The sheet lid of a hot plate is too thin to hold its hinge screws. Design the piece inside its rear skirt that takes them.

Datum: the skirt's outer face, the hinge pin's level and the middle of the width. The skirt is 1.5 mm thick. The side skirts' inner faces are at ±113.5 mm. The lid's inner top is 18.5 mm above the pin, with a 1.5 mm radius in the corner. The rear skirt's lower edge is 0.5 mm above the pin's level, and the rim of the tray under it is 0.5 mm below that level. M4 screws enter 12.5 mm up, at ±47.5 and ±72.5 mm, and an earth screw at +88 mm.

When the lid is thrown open, its skirt strikes a stop 16.6 mm above the pin, over the middle 64 mm, with up to 320 N. Shut, the hot work plate begins 7.5 mm forward of the datum face, and a wafer lies on it. The piece is welded into a stainless lid. 300 a year.

Five M4 threads and a blow on thin sheet both ask for thickness, so this is a flat bar of 4 mm stainless steel 304, laser cut and tapped. It welds to the lid without mixing metals.

Against the skirt's inner face it reaches 5.5 mm forward of the datum, 2 mm short of the work plate. It is 226.6 mm long, which leaves 0.2 mm at each end to slide in before its ends are welded to the side skirts.

It runs from 0.5 to 17 mm above the pin. The upper edge clears the lid's corner radius and still backs the skirt at the 16.6 mm contact line, so the stop's 320 N goes into the bar and does not dent the sheet.

The part in FreeCAD (millimetres):

```python
"""Lid bar. Inside the lid's rear skirt, from one side skirt to the other.

The skirt's outer face is on y = 0, the hinge pin's level at z = 0; forward is -Y.
"""

import FreeCAD as App
import Part
from FreeCAD import Vector

BOND_X = 88
LID_W = 230
LID_T = 1.5
SEAM = 0.2
HINGE_W = 40
HINGE_HOLES = 25
HINGE_X = 60
HINGE_GAP = 0.5  # from the pin's level to the tray's rim and the rear skirt
BAR_T = 4
HINGE_SCREW_XS = [s * HINGE_X + h * HINGE_HOLES / 2 for s in (-1, 1) for h in (-1, 1)]
LID_TAPS = [(x, HINGE_HOLES / 2) for x in HINGE_SCREW_XS + [BOND_X]]

bar_w = LID_W - 2 * (LID_T + SEAM)
bar_h = HINGE_W / 2 - HINGE_GAP - 2 * LID_T
bar = Part.makeBox(bar_w, BAR_T, bar_h, Vector(-bar_w / 2, -LID_T - BAR_T, HINGE_GAP))
taps = [
    Part.makeCylinder(4 / 2, BAR_T + 2, Vector(x, -LID_T + 1, z), Vector(0, -1, 0))
    for x, z in LID_TAPS
]

result = bar.cut(taps)
Part.show(result)
```
